The wearer of a prosthetic knee picks one of three behaviours by sliding a valve spool 3 mm down or up from its middle place. Heights are from the axis of the inlet port, with the spool in the middle.

- Bore: 6 mm from -1.7 to 17, and 5 mm below that. Above, a gland's 5 mm bore runs from 18.9 to 22.4.
- A 1.6 mm hole, drilled 2.8 mm off the spool's axis, leaves a groove in the wall of the 6 mm bore from 5.4 to 17.
- 2.2 mm ports: walking at 5.9, free at 9.4.
- A poppet points at the spool at height 0. Middle and up: hold its tip 2.5 mm from the axis. Down: let it come in to 1.9 mm, so that it seats. Its seat is 3 mm wide, and while the knee is loaded the oil holds it shut.
- Free port: open only when the spool is up. Walking port: joined to the inlet in the middle.
- Seals: O-ring 3.5 x 1 in the lower bore, on the spool; the upper ring sits below the gland.
- The lever that moves it has an M3 thread, 6 mm long, its top at -14.1.
- Oil to 275 bar must not push the spool along. Moved by finger, with the knee unloaded. 800 a year.

A poppet rubs on the spool and a land seals by fit alone, so I use 420 stainless, turned, hardened and ground.

Both sealed ends are 4.97 mm, for 5 mm bores. In the middle and upper places the groove in the bore's wall brings the same pressure to both faces of the land; in the lowest, the seated poppet keeps the pressure off. The oil then presses on equal areas each way, and the finger works against friction and, on the way up from the lowest place, against the poppet. At 275 bar the oil holds that on its 3 mm seat with 194 N, and over the ramp's slope of 0.49 the finger would need 95 N even without friction. So the knee must be unloaded first.

From the lower end up to 0.6 the spool keeps that diameter, and in the middle and upper places it holds the poppet out. Above, a ramp falls to a 3.2 mm waist by 2.4. With the spool down, the waist faces the poppet at 1.6 mm radius and lets it seat with 0.3 mm to spare. The ramp lifts it again gradually.

The waist joins inlet and walking port. From 7.0 to 13.8 a land of 5.984 mm covers the free port in the middle and lower places. Moved up, it uncovers most of it.

The lower O-ring stays in smooth bore over the whole travel. An M3 stud at the foot screws into the lever, turned by a 2 mm key in the top.

CAD program (CadQuery, mm):

```python
"""Mode spool, upright and in its middle place. The inlet port's axis, from which the brief counts heights, is at z = 57.6."""

import math
import cadquery as cq

PIN_PLAY = 0.03
FINE_GROOVE = (1.5, 1.4)
SPOOL_D = 6
SPOOL_END_D = 5
SPOOL_SEAL, SPOOL_RAMP, SPOOL_WAIST_D, SPOOL_LAND, SPOOL_TOP = 50.8, (58.2, 60), 3.2, (64.6, 71.4), 82.5
LEVER_T = 6
LEVER_Z = 37.5


def groove(d, root, z, width):
    """Four corners of a seal groove in a half section that runs upward."""
    return [(d / 2, z - width / 2), (root / 2, z - width / 2), (root / 2, z + width / 2), (d / 2, z + width / 2)]


def socket(flats, top, depth):
    """A broached hexagon socket with its pilot hole."""
    plane = cq.Workplane("XY", origin=(0, 0, top))
    pilot = plane.circle(flats / 2).extrude(-(depth + 0.5))
    return plane.polygon(6, flats / math.cos(math.pi / 6)).extrude(-depth).union(pilot)


SPOOL_R, SPOOL_END_R, SPOOL_FOOT = SPOOL_D / 2 - 0.008, (SPOOL_END_D - PIN_PLAY) / 2, LEVER_Z + LEVER_T
SPOOL_PROFILE = [(1.15, SPOOL_FOOT - 5.5), (1.5, SPOOL_FOOT - 5.1), (1.5, SPOOL_FOOT - 1.4), (1.15, SPOOL_FOOT - 1), (1.15, SPOOL_FOOT), (SPOOL_END_R - 0.3, SPOOL_FOOT), (SPOOL_END_R, SPOOL_FOOT + 0.5),
                 *groove(2 * SPOOL_END_R, SPOOL_END_D - FINE_GROOVE[0], SPOOL_SEAL, FINE_GROOVE[1]), (SPOOL_END_R, SPOOL_RAMP[0]), (SPOOL_WAIST_D / 2, SPOOL_RAMP[1]), (SPOOL_WAIST_D / 2, SPOOL_LAND[0]),
                 *((SPOOL_R, z) for z in SPOOL_LAND), (SPOOL_END_R, SPOOL_LAND[1]), (SPOOL_END_R, SPOOL_TOP - 0.8), (SPOOL_END_R - 0.4, SPOOL_TOP)]
SPOOL_SOCKET = (2, SPOOL_TOP, 1.8)

result = (
    cq.Workplane("XZ")
    .polyline([(0, SPOOL_PROFILE[0][1]), *SPOOL_PROFILE, (0, SPOOL_TOP)])
    .close()
    .revolve(360, (0, 0, 0), (0, 1, 0))
    .cut(socket(*SPOOL_SOCKET))
)
```
